Design the outlet that carries disinfectant mist away from a robot's mast head, clear of the machine's own top.

- The head has a 20.1 mm socket that rises outward at 32 degrees. Along the socket's axis, measured from the mast's centre, the outlet may begin at 26 mm, and the socket's mouth is at 44 mm.
- Mist must leave at least 140 mm out from the mast's centre and 80 mm above the point where the axes meet.
- Liquid that condenses inside must run back into the head.
- People knock against it: 100 N across its tip.
- Needed: 800 a year, for a wet and visible place.

A straight tube at the socket's own slope meets every point: mist goes up and out, and drops run back with no pocket to stand in. It is sawn from 6063-T6 aluminium tube and powder-coated, with the glued end masked so that it still enters the socket.

The outside is 20 mm, for a glued fit in the 20.1 mm socket. At 164 mm long, and starting 26 mm from the centre, the tip ends 190 mm along the axis. That puts it 190 × cos 32° = 161 mm out and 190 × sin 32° = 101 mm up.

The 1.5 mm wall leaves a 17 mm bore. A knock of 100 N acts 146 mm from the socket's mouth, and on a section modulus of 375 mm³ it gives 14,600 / 375 = 39 MPa, far below what the alloy yields at.

CAD program (build123d, mm):

```python
"""Nozzle. It is drawn upright: z runs outward along the socket's axis, and z = 0 is the inner end, 26 mm from the mast's centre."""

from build123d import *

CUT = Mode.SUBTRACT
COWL_Z = 345
BOX_TOP = 1509
POLE_D = 70
POLE_WALL = 3
POLE_TOP = 1790
NOZZLE_D = 20
NOZZLE_LONG = 164
DRAIN_TUBE = (38, 3)
PLATE_Z = 310
TUBE = (40, 60, 4)
HOLE_REACH = 12


def across(axis, lo, hi):
    """The sketch plane square to an axis: (y, z) across x, (x, z) across y, (x, y) across z."""
    lo, hi = sorted((lo, hi))
    return axis.offset(lo) if isinstance(axis, Plane) else {"x": Plane.YZ.offset(lo), "y": Plane.XZ.offset(-hi), "z": Plane.XY.offset(lo)}[axis]


def rounds(axis, lo, hi, d, spots=((0, 0),), mode=Mode.ADD):
    with BuildSketch(across(axis, lo, hi)) as sketch:
        with Locations(*spots):
            Circle(d / 2)
    return extrude(sketch.sketch, abs(hi - lo), mode=mode)


def holes(axis, lo, hi, d, spots=((0, 0),)):
    return rounds(axis, lo, hi, d, spots, CUT)


def pipe(d, wall, long):
    with BuildPart() as part:
        rounds("z", 0, long, d)
        holes("z", 0, long, d - 2 * wall)
    return part.part


PIPES = {"pole": (POLE_D, POLE_WALL, POLE_TOP - BOX_TOP), "nozzle": (NOZZLE_D, 1.5, NOZZLE_LONG), "post": (20, 6, COWL_Z - PLATE_Z), "hose_stub": (38, 1.5, 40),
         "inlet_pipe": (38, 3, 390), "suction_pipe": (50, 3, 122), "drain_stub": (*DRAIN_TUBE, HOLE_REACH + 30), "rail_sleeve": (14, 2.5, TUBE[0])}

result = pipe(*PIPES['nozzle'])
```
